This panel covers the roof of a toy quadcopter and carries its power button and a plug-in sensor turret. Datum: x from the centre plane, y rearward from mid-length, z up from the ground.

- Shell recess: 33.3 mm wide, y −69.65 to 47.15; corners cut 4.5 x 4.5 in front, 4 x 5 behind. Its curved bed lies at about z 64.6, 67.5 and 63.2 at front, y −15 and rear.
- The bed is open within x ±14 for y −46 to 3. Behind that, at (0, 7), the shell's sprue pad, 3 mm across, rises to z 68.6.
- Four 1.7 mm thread-forming screws from below; seats at (±10, −52, 62.4) and (±9, 41, 59.2).
- Turret: 11.8 mm spigot at (0, −7), flat 5.1 behind its axis; barbs catch at z 63.5. Its neck, 20.7 x 25.5 at the foot, stands on z 70.2. Two screw wells, about 3.5 mm across, open in the foot at (−5.4, −15.2) and (5.6, 1.4).
- Button: 11 mm cap at (0, −34); its 13.2 mm flange stops at z 65.85.
- Let air into the shell's slot: 21 wide, y −68 to −64.
- 100,000 a year.

The panel has to give a curved roof one flat, firm place for the turret. ABS, injection moulded, does that in one piece with sleeves and bosses.

The underside follows the bed with 0.1 mm to spare, save where the front is hollowed, and the edge has 0.15 mm play. A plinth rises to z 70.2; its top, about 26 x 39 mm, holds the whole neck. The sprue can sit there, where the turret, once fitted, hides its scar. Its place is (−5.4, −15.2), with a gate under 3 mm across: there a well in the neck's foot clears the scar, which elsewhere could lift the neck off its seat. Underneath, the plinth is hollow up to z 69.2 and so clears the shell's own sprue pad by 0.6 mm.

A sleeve 6.7 mm long guides the spigot in a 12 mm keyed bore with a 0.3 mm lead-in. Its lower rim, at z 63.5, is the edge that the barbs catch. A second sleeve, bored 11.4 mm, ends at z 65.85 and so retains the button's flange.

Four 3.7 mm bosses take the screws from below, leaving the outside plain. Eleven slots, 1 mm wide, lead into the front half of the air opening. Ahead of the button the surface falls away in a 13° facet.

Solid down to the bed, the front of the panel would be over 2 mm thick from y −65 to −45 and about 3 mm at y −58, against 1 to 1.3 mm round and behind the plinth, so it would show sink marks and cool slowly. The underside is therefore hollowed from y −64.9 to −26. That leaves a 1.2 mm skin, with a rim 1.2 mm wide at the sides and behind the slots. The two front screw bosses run up to the skin, and so do their pilot holes, which leaves no solid plug under it. The small corners beside the slots and the strip just ahead of the plinth stay at about 1.4 to 1.8 mm.

CAD program (build123d, mm):

```python
"""Top panel."""

import math
from functools import cache
from build123d import *

WALL, STOUT = 1, 1.2  # the plinth's wall, and that of the turret's sleeve and of the skin at the front
PIN_DRAFT = 0.6  # bosses, the turret's bore and the hollow
LEAD_IN = 0.3
MEDIUM = (1.7, 5, 1.3, 1.9, 3.7, 3.7)
PILOT_DEPTH = 4.7
ROOF_X = (0, 10, 18, 27, 36)
ROOF = [(-95, 62, 61.9, 61.7, 60.8, 58.5), (-78, 64.8, 64.7, 64.3, 62.8, 59.5), (-60, 66.6, 66.5, 66, 63.8, 59.6), (-40, 68.1, 68, 67.4, 64.4, 59.4), (-15, 68.6, 68.4, 67.6, 63.6, 57.5),
        (12, 67.5, 67.3, 66.4, 61.6, 54.5), (42, 64.9, 64.7, 63.8, 59.4, 52.5), (70, 61.6, 61.3, 60.2, 56, 50), (95, 58.2, 57.7, 56.2, 52.5, 47.5)]
PANEL = [(12, -69.5), (16.5, -65), (16.5, 42), (12.5, 47)]
HOLLOW = [(14.8, -64.9), (15.3, -64.4), (15.3, -26)]  # under the front, 1.2 inside the edge and behind the slots
CROWN = [(-75, 68.4, 68.3, 67.8, 65, 60), (-50, 68.9, 68.8, 68.2, 65.2, 60), (-15, 68.9, 68.7, 67.9, 63.9, 57.8), (12, 67.7, 67.5, 66.6, 61.8, 54.7), (55, 63.6, 63.4, 62.5, 58.4, 52)]
FACET_Y, FACET_R, FACET_SLOPE, FACET_Z = -28, 30, 13, 68.9
GRILLE_Y, GRILLE_TOP, GRILLE_SLOTS, GRILLE_PITCH = -68, 67.5, 11, 2
PANEL_SCREWS = [(-10, -52, 62.4), (10, -52, 62.4), (-9, 41, 59.2), (9, 41, 59.2)]
PLINTH, PLINTH_Y, PLINTH_Z = (29, 42, 12), -3, 70.2
BUTTON_Y = -34
BUTTON_D = 11
BUTTON_SEAT_Z = 65.5
BUTTON_PLAY = 0.35
STUB_Z = 41
SPIGOT_Y, SPIGOT_D, SPIGOT_FLAT, SPIGOT_Z, SOCKET_Z = -7, 12, 5.2, 61.6, 63.5
CUT, KEEP = Mode.SUBTRACT, Mode.INTERSECT


def tan(degrees):
    return math.tan(math.radians(degrees))


def both(half):
    """A symmetric outline from its right half."""
    return [*half, *((-x, y) for x, y in reversed(half) if x)]


def flipped(points):
    return [(-x, y) for x, y in reversed(points)]


def outline(points, r=0, inset=0):
    """A polygon drawn in by inset, its corners rounded to r (one radius, or one for each corner)."""
    corners = [Vector(*p) for p in points]
    turn = math.copysign(1, sum(a.cross(b).Z for a, b in zip(corners, corners[1:] + corners[:1])))
    moved = []
    for a, b, c in zip(corners[-1:] + corners, corners, corners[1:] + corners[:1]):
        m, n = (Vector(0, 0, turn).cross(e).normalized() for e in (b - a, c - b))
        moved.append(b + (m + n) * (inset / (1 + m.dot(n))))
    face = Face(Wire.make_polygon(moved[::int(turn)]))
    for corner, radius in zip(moved, r if isinstance(r, tuple) else [r] * len(moved)):
        if radius:
            face = face.fillet_2d(max(radius - inset, 0.3), [face.vertices().sort_by_distance(corner)[0]])
    return face


def oblong(w, h, x=0, y=0, r=0, inset=0):
    return outline([(x - w / 2, y - h / 2), (x + w / 2, y - h / 2), (x + w / 2, y + h / 2), (x - w / 2, y + h / 2)], r, inset)


def keyed(d, flat, x=0, y=0):
    """A circle with a flat on its +y side."""
    with BuildSketch() as sketch:
        with Locations((x, y)):
            Circle(d / 2)
        with Locations((x, y + flat + d / 2)):
            Rectangle(2 * d, d, mode=CUT)
    return sketch.face()


def prism(face, start, end, draft=0, plane=Plane.XY):
    """The face extruded from one height to another, narrowing on its way by the draft."""
    face, way = plane.offset(start) * face, plane.z_dir * (end - start)
    face = face if face.normal_at().dot(way) > 0 else -face
    if not draft:
        return Solid.extrude(face, way)
    edges, up, lean = face.outer_wire().order_edges(), way.normalized(), way.length * tan(draft)
    points = [e @ u for e in edges for u in (0, 0.5)]
    turn = math.copysign(1, sum(a.cross(b).dot(up) for a, b in zip(points, points[1:] + points[:1])))
    inward = lambda edge, u: up.cross(edge % u) * turn
    corners = [b @ 0 + way + (m + n) * (lean / (1 + m.dot(n))) for a, b in zip(edges[-1:] + edges, edges) for m, n in [(inward(a, 1), inward(b, 0))]]
    top = [Edge.make_line(a, b) if e.geom_type == GeomType.LINE else Edge.make_three_point_arc(a, e @ 0.5 + way + inward(e, 0.5) * lean, b) for e, a, b in zip(edges, corners, corners[1:] + corners[:1])]
    return Solid.make_loft([Wire(edges), Wire(top)], True)


def block(x0, x1, y0, y1, z0, z1):
    return Solid.make_box(x1 - x0, y1 - y0, z1 - z0, Plane((x0, y0, z0)))


def pin(x, y, start, end, d, draft=PIN_DRAFT, plane=Plane.XY):
    """A round boss or core pin, d across where it starts."""
    base = Plane(plane.from_local_coords((x, y, start)), z_dir=plane.z_dir * (end - start))
    height = abs(end - start)
    return Solid.make_cone(d / 2, d / 2 - height * tan(draft), height, base) if draft else Solid.make_cylinder(d / 2, height, base)


def boss(x, y, root, tip, d, plane=Plane.XY):
    """A drafted boss, d across at its tip."""
    return pin(x, y, root, tip, d + 2 * abs(tip - root) * tan(PIN_DRAFT), plane=plane)


def bore(x, y, mouth, end, d, plane=Plane.XY):
    """A straight hole with a lead-in at its mouth."""
    way = math.copysign(1, end - mouth)
    return pin(x, y, mouth, end, d, 0, plane).fuse(pin(x, y, mouth - way * 0.05, mouth + way * (LEAD_IN + 0.1), d + 2 * LEAD_IN + 0.1, 45, plane)).solid()


def pilot(x, y, mouth, way, screw, depth=PILOT_DEPTH, plane=Plane.XY):
    return bore(x, y, mouth, mouth + way * depth, screw[2], plane)


def vault(rows, t=0):
    """All that lies under a lofted roof."""
    sections = []
    with BuildPart() as part:
        for y, *heights in rows:
            points = list(zip(ROOF_X, heights))
            slopes = [0, *((b[1] - a[1]) / (b[0] - a[0]) for a, b in zip(points, points[2:] + points[-1:]))]
            half = [(x, z - t * math.hypot(1, slope)) for (x, z), slope in zip(points, slopes)]
            line = [Vector(x, y, z) for x, z in flipped(half[1:]) + half]
            feet = [Vector(p.X, y, STUB_Z) for p in (line[-1], line[0])]
            top = Edge.make_spline(line, parameters=[p.X - line[0].X for p in line])
            sections.append(Face(Wire([top, Edge.make_line(line[-1], feet[0]), Edge.make_line(*feet), Edge.make_line(feet[1], line[0])])))
        loft(sections)
    return part.solid()


@cache
def roof(t=0):
    return vault(ROOF, t)


def panel_form(t=0):
    """All that lies deeper than t under the roof line (ROOF) or under the plinth's outside."""
    with BuildPart() as form:
        add(roof(t))
        add(prism(oblong(*PLINTH[:2], 0, PLINTH_Y, PLINTH[2], t), 65.5, PLINTH_Z - t, 18))
    return form.solid()


reach = 20
with BuildPart() as panel:
    add(prism(outline(both(PANEL)), 58, 72))
    add(vault(CROWN), mode=KEEP)
    # the bright facet at the front, and the grille ahead of it
    facet = pin(0, FACET_Y, FACET_Z - reach * tan(FACET_SLOPE), FACET_Z + 0.5, 2 * (FACET_R + reach), 90 - FACET_SLOPE)
    add(block(-20, 20, -75, FACET_Y - 6, FACET_Z - reach * tan(FACET_SLOPE) + 0.1, 73) - facet, mode=CUT)
    add(prism(oblong(GRILLE_SLOTS * GRILLE_PITCH + 1.4, 2.8, 0, GRILLE_Y + 0.1), 64, GRILLE_TOP, 4))
    add(prism(oblong(*PLINTH[:2], 0, PLINTH_Y, PLINTH[2]), 65.5, PLINTH_Z, 18))
    add(panel_form(WALL), mode=CUT)
    # the front, hollowed from below to an even skin under crown and facet
    add(prism(outline(both(HOLLOW)), 64, 69, PIN_DRAFT) & vault(CROWN, STOUT) & Pos(Z=-STOUT) * facet, mode=CUT)
    with BuildSketch(Plane.XY.offset(62)):
        with Locations((0, GRILLE_Y - 0.3)), GridLocations(GRILLE_PITCH, 0, GRILLE_SLOTS, 1):
            Rectangle(GRILLE_PITCH / 2, 4.4)
    extrude(amount=8, mode=CUT)
    # sleeves for turret and button, screw bosses
    add(pin(0, SPIGOT_Y, PLINTH_Z - WALL / 2, SOCKET_Z, SPIGOT_D + 2 * STOUT, 1.5))
    add(boss(0, BUTTON_Y, 68.5, BUTTON_SEAT_Z + BUTTON_PLAY, BUTTON_D + 2.4))
    add([boss(x, y, 70, z, MEDIUM[5]) & vault(CROWN, WALL / 2) for x, y, z in PANEL_SCREWS])
    add(prism(keyed(SPIGOT_D, SPIGOT_FLAT, 0, SPIGOT_Y), PLINTH_Z + 0.1, SPIGOT_Z, PIN_DRAFT), mode=CUT)
    add(pin(0, SPIGOT_Y, PLINTH_Z + 0.1, PLINTH_Z - LEAD_IN - 0.1, SPIGOT_D + 2 * LEAD_IN + 0.2, 45), mode=CUT)
    add(bore(0, BUTTON_Y, BUTTON_SEAT_Z + BUTTON_PLAY, 72, BUTTON_D + 0.4), mode=CUT)
    add([pilot(x, y, z, 1, MEDIUM, 5.1 if y < 0 else 4.5) for x, y, z in PANEL_SCREWS], mode=CUT)  # each ends at the skin

result = panel.part
```
